The two wings of a 3.5 m drone plug onto one straight member that passes through the body. It carries the wings' bending and is drawn out for transport.

- Datum: the aircraft's centreline. The member slides in aligned aluminium sleeves of 30.2 mm bore. The body's run from 94 to 249.5 mm on each side, the wings' from 250.5 to 790 mm.
- Plugs close the wing sleeves. Their inner faces are 786 mm from the centreline.
- A lead-in nose, bonded into each end, adds 7 mm to the length there. Leave about 0.2 mm between nose and plug.
- At 3.8 g the bending moment is 390 N·m at the wing roots and across the body.
- Fitted and drawn by hand, in dust.
- Low mass matters.
- One to an aircraft, 60 a year.

At 390 N·m the wall and the alloy decide this piece, since the sleeves fix the outside at 30 mm with 0.2 mm of play.

A 2 mm wall gives a section modulus of 1,155 mm³ and a stress of 340 MPa. Drawn 7075-T6 yields near 460 MPa, which leaves a factor of about 1.35. In 6061, which yields below 280 MPa, the same tube would stay bent. A 1.5 mm wall in 7075 would see about 430 MPa, too close to yield.

The moment is the same across the body, so a constant section wastes little and stock tube can be sawn to length. Between the plugs there are 1,572 mm. Two 7 mm noses and 0.2 mm at each end leave 1,557.6 mm for the tube. It weighs about 0.77 kg.

A bare tube doesn't suit fitting by hand in dust: aluminium galls on aluminium, and it can score its sleeves and jam in them. So this one is hard anodised 25 µm thick after sawing. That adds about 0.025 mm to the diameter and leaves 0.175 mm of play. The hard layer can cost the alloy half its fatigue strength of about 160 MPa, but level flight brings only 340 / 3.8 = 90 MPa, a swing of ±45 MPa from rest. As it meets grit each time the wings come off, it must still be wiped clean before it goes back in.

The part in CadQuery (millimetres):

```python
"""Main joiner."""

import cadquery as cq

SLIP = 0.2  # play of a tube in its hole, or of a plate in its slot
ROOT_X = 250  # where the wings plug on
PLY = 4
PLY_THIN = 3
TIP_X = 1715  # where the skins end
AILERON_X = (950, 1275, 1600)  # inner end, middle hinge, outer end
END_GAP = 1  # beside a control surface
MAIN_JOINER = (100, 418, 30, 2)
PLUG_L = 4
NOSE_L = 7
SADDLE_T = 20
BOOM_X = 600
RIB_X = {
    "root": ROOT_X + PLY / 2, "inner boom": BOOM_X - (SADDLE_T + PLY_THIN) / 2, "outer boom": BOOM_X + (SADDLE_T + PLY_THIN) / 2,
    "sleeve": 777, "inner hinge": AILERON_X[0] - END_GAP - PLY_THIN / 2, "middle hinge": AILERON_X[1],
    "outer hinge": AILERON_X[2] + END_GAP + PLY_THIN / 2, "tip": TIP_X - PLY_THIN / 2,
}
MAIN_SLEEVE_TO = RIB_X["sleeve"] + 13


def tube(d, wall, length, plane="YZ"):
    """A sawn tube, centred on the plane and square to it."""
    profile = cq.Workplane(plane).workplane(offset=-length / 2).circle(d / 2)
    if wall:
        profile = profile.circle(d / 2 - wall)
    return profile.extrude(length)


JOINER_SHORT = PLUG_L + SLIP + NOSE_L

result = tube(*MAIN_JOINER[2:], 2 * (MAIN_SLEEVE_TO - JOINER_SHORT))  # hard anodised 0.025 thick after sawing; drawn without the layer
```
